- Hangs a 75 g radar altimeter from a cross bar under a seeding drone.
- Datum: the bar's axis; x fore and aft, y along the bar, z up.
- Bar: aluminium tube, 8 mm outside with a 1 mm wall. The part is slipped over its end and must then neither slide nor turn.
- Radar: 65 x 65 mm, top face at z = -42.5, with two M3 threads at x = ±9, y = 0.
- M3 x 55 screws hold it, through round spacers of 6 mm outside diameter.
- Thrown seed passes below the bar. It leaves the disc between z = -25 and -13, and only the spacers may stand in that band.
- Landing doubles the radar's weight.
- Mud, sun and splashes.
- One per drone, 50 a year.

The load is only 1.5 N, so grip and clearance set the shape. A block of 28 x 50 x 15 mm has an 8.1 mm bore for the bar. A 1.5 mm slit runs from the bore out through one side only. The radar screw on that side closes it, so one of the two screws that hang the radar also clamps the bar. Both pass 3.25 mm from the bore.

The underside is at z = -7.5, 5.5 mm above the seed's band, and 35 mm spacers reach down to the radar.

At 50 a year I print it in PA12 powder. It needs no tool, and the nylon is tough enough to flex at the slit each time the clamp is set. Rounded corners and 1.5 mm chamfers take the sharp edges off its outside.

The part in build123d (millimetres):

```python
"""Radar mount."""

from build123d import *

AHEAD = (Align.MIN, Align.CENTER, Align.CENTER)
CLEAR = {3: 3.4, 4: 4.5, 5: 5.5, 6: 6.6, 8: 9}
BAR_D = 8
RADAR_MOUNT = (28, 50, 15)
CLAMP_SLIT = 1.5
RADAR_SCREW_X = 9

with BuildPart() as mount:
    with BuildSketch():
        RectangleRounded(*RADAR_MOUNT[:2], 5)
        with GridLocations(2 * RADAR_SCREW_X, 0, 2, 1):
            Circle(CLEAR[3] / 2, mode=Mode.SUBTRACT)
    extrude(amount=RADAR_MOUNT[2] / 2, both=True)
    chamfer([edge for face in mount.faces().filter_by(Axis.Z) for edge in face.outer_wire().edges()], 1.5)
    Cylinder(BAR_D / 2 + 0.05, 2 * RADAR_MOUNT[1], rotation=(90, 0, 0), mode=Mode.SUBTRACT)
    Box(RADAR_MOUNT[0], 2 * RADAR_MOUNT[1], CLAMP_SLIT, align=AHEAD, mode=Mode.SUBTRACT)

result = mount.part
```
